- Holds the coil of a small magnetic trip actuator and closes its magnetic circuit. A magnet must hold a 6 mm steel plunger with 24 N.
- Datum: the plunger's axis, level, and the front end of the coil assembly.
- Coil assembly: 16.8 long and up to 13.4 across, with an 8 × 2 magnet in its rear end that needs steel behind it. A key on the assembly reaches 7.75 above the axis. An ear for its pins and leads, 11.8 to 16.2 behind the front end, stands out on the left as seen from the front. It reaches 9.3 from the axis, and its inner face, 6.3 from the axis, rises to 14.55 above it. It goes in from below.
- The plunger comes out at the front. Its spring, 9 across, pushes back on the frame there with 17 N.
- The actuator slides 1.5 lengthwise in a tray 12.6 wide and 22.5 long, whose floor is 7.5 below the axis. A cover rib 10.15 above the axis keeps it down.
- A 6 mm spring, 2.8 below the axis, pushes on the rear with 25 N.
- 100,000 a year.

Flux sets the thickness. Holding 24 N on a 6 mm plunger takes about 1.46 T over 28.3 mm², or 41 µWb. A strip 12.2 × 2 has 24.4 mm² and carries that at 1.7 T, near the limit of mild steel. At 1.5 mm it would need 2.3 T.

So the part is a U of 2 mm DC01, bent in a progressive die with 1.2 inside radius and zinc plated. It stands with its legs down. The coil enters from below between legs 17 apart, and the rear leg backs the magnet directly. The sides are open, so the coil's ear comes out there and rises 0.2 clear of the top's edge.

The legs reach the tray's floor. The outside length of 21 leaves exactly the 1.5 of slide, and the width leaves 0.2 on each side. The top is 9.9 above the axis, 0.25 under the rib.

The front leg has the only hole, 6.3 for the plunger. Round it the leg is the seat for the plunger's spring; the rear leg stays whole for the other one.

The model, in CadQuery:

```python
"""Actuator frame.

The plunger's axis runs along Y at X -30.5, Z 59. The front end of the coil
assembly is at Y -16, and the front faces -Y. DECK is the tray's floor.
"""

import cadquery as cq

DECK = 51.5
ACTUATOR_X = -30.5
ACTUATOR_Z = 59
PLUNGER_D = 6
ACTUATOR_T, ACTUATOR_W, ACTUATOR_BEND, ACTUATOR_TOP, COIL_FROM, COIL_TO = 2, 12.2, 1.2, 68.9, -16, 1

base = cq.Workplane("XY", origin=(ACTUATOR_X, (COIL_FROM + COIL_TO) / 2, DECK))

outside = (
    base.box(ACTUATOR_W, COIL_TO - COIL_FROM + 2 * ACTUATOR_T, ACTUATOR_TOP - DECK, centered=(True, True, False))
    .edges("|X and >Z")
    .fillet(ACTUATOR_BEND + ACTUATOR_T)
)
inside = (
    base.box(ACTUATOR_W, COIL_TO - COIL_FROM, ACTUATOR_TOP - ACTUATOR_T - DECK, centered=(True, True, False))
    .edges("|X and >Z")
    .fillet(ACTUATOR_BEND)
)
plunger_hole = (
    cq.Workplane("XZ", origin=(ACTUATOR_X, COIL_FROM, ACTUATOR_Z))
    .circle((PLUNGER_D + 0.3) / 2)
    .extrude(ACTUATOR_T)
)

result = outside.cut(inside).cut(plunger_hole)
```
